Behind a car charger's socket, inside the live housing, this cover guides the plug-locking bolt and seats its return spring. With heights from the socket's axis and depths from its rim, it mounts on two bosses at depth 27, height 51, 20 mm either side, with 3.5 mm screws; the bolt's flat back runs at depth 24 and rises 4 mm, its 4 × 5 mm stem passes through a spring 8.2 mm across ending at height 57.5 and pushes with 4 to 6 N, and the cover goes on last, from behind. A 500 N tug on the plug levers the stem back with 32 N near height 60, the release button presses the bolt back with up to 25 N at heights 43 to 50, and the space is free from a switch at height 32.3 to a key cam at 62.5, but for the button's two ramps, 8.8 to 11.5 mm either side, which come back to depth 26.4 when it is pressed; make 20,000 a year for -30 to 50 °C.

One moulding can guide the bolt and seat its spring, because both are reached from behind. Glass-filled polyamide is stiff enough to hold the running play, and the V0 grade suits a place beside live contacts.

- **Plate:** 50 × 26.5 × 2.5 mm. With 32 N midway between screws 40 mm apart, bending is 32 × 40 / 4 / (26.5 × 2.5² / 6) = 12 MPa. Its top edge stays 2 mm below the key cam.
- **Rests:** two small pads, at heights 38 and 46, stand 0.2 mm behind the bolt. With the fork's slot floor above, they straddle the button's push, so the bolt cannot tip much.
- **Fork:** 14 mm wide and 10 mm tall. Its slot, about 4.5 mm wide, guides the stem, and its two fingers take the spring. The slot is open at the front, so the cover slips over the fitted stem and the mould needs no slide.

The model, in OpenSCAD:

```openscad
// Lock cover.

$fn = 96;

DRAFT = 1;
RIB_DRAFT = 0.6;
CLEAR = 3.9;
PLATE_T = 2.5;
BOLT_W = 4;
BOLT_T = 5;
BOLT_Z = -21.5;
BOLT_BAR = 47.5;
LOCK_COVER_Z = -27;
LOCK_COVER_SCREWS = [[-20, 51], [20, 51]];
SPRING = [0.6, 8.2, 10];

guide = BOLT_BAR + SPRING[2];
eps = 0.01;

// A rectangle between limits at Z = start, extruded to Z = end and narrowing by its draft.
module pad(x0, x1, y0, y1, start, end, draft = DRAFT) {
    h = abs(end - start);
    inset = h * tan(draft);
    w = x1 - x0;
    l = y1 - y0;
    translate([(x0 + x1) / 2, (y0 + y1) / 2, start])
        mirror([0, 0, end < start ? 1 : 0])
            linear_extrude(height = h, scale = [1 - 2 * inset / w, 1 - 2 * inset / l])
                square([w, l], center = true);
}

// A plate below Z = top, with corners of radius r, narrowing downwards.
module plate(x0, x1, y0, y1, r, top, t, draft = DRAFT) {
    hull()
        for (x = [x0 + r, x1 - r], y = [y0 + r, y1 - r])
            translate([x, y, top - t])
                cylinder(h = t, r1 = r - t * tan(draft), r2 = r);
}

module holes(places, d, start, end) {
    for (p = places)
        translate([p[0], p[1], end - eps])
            cylinder(h = start - end + 2 * eps, d = d);
}

module lock_cover() {
    difference() {
        union() {
            plate(-25, 25, 34, guide + 3, 4, LOCK_COVER_Z, PLATE_T);
            // a fork guides the bolt and seats its spring
            difference() {
                pad(-7, 7, guide - 0.1, guide + 2.3,
                    LOCK_COVER_Z, BOLT_Z + SPRING[1] / 2 + 0.4, RIB_DRAFT);
                pad(-BOLT_W / 2 - 0.45, BOLT_W / 2 + 0.45, BOLT_BAR, guide + 4,
                    0, BOLT_Z - BOLT_T / 2 - 0.2, 0.5);
            }
            for (y = [38, BOLT_BAR - 1.5])
                pad(-3.5, 3.5, y - 1.1, y + 1.1,
                    LOCK_COVER_Z, BOLT_Z - BOLT_T / 2 - 0.2);
        }
        holes(LOCK_COVER_SCREWS, CLEAR, LOCK_COVER_Z, LOCK_COVER_Z - PLATE_T);
    }
}

lock_cover();
```
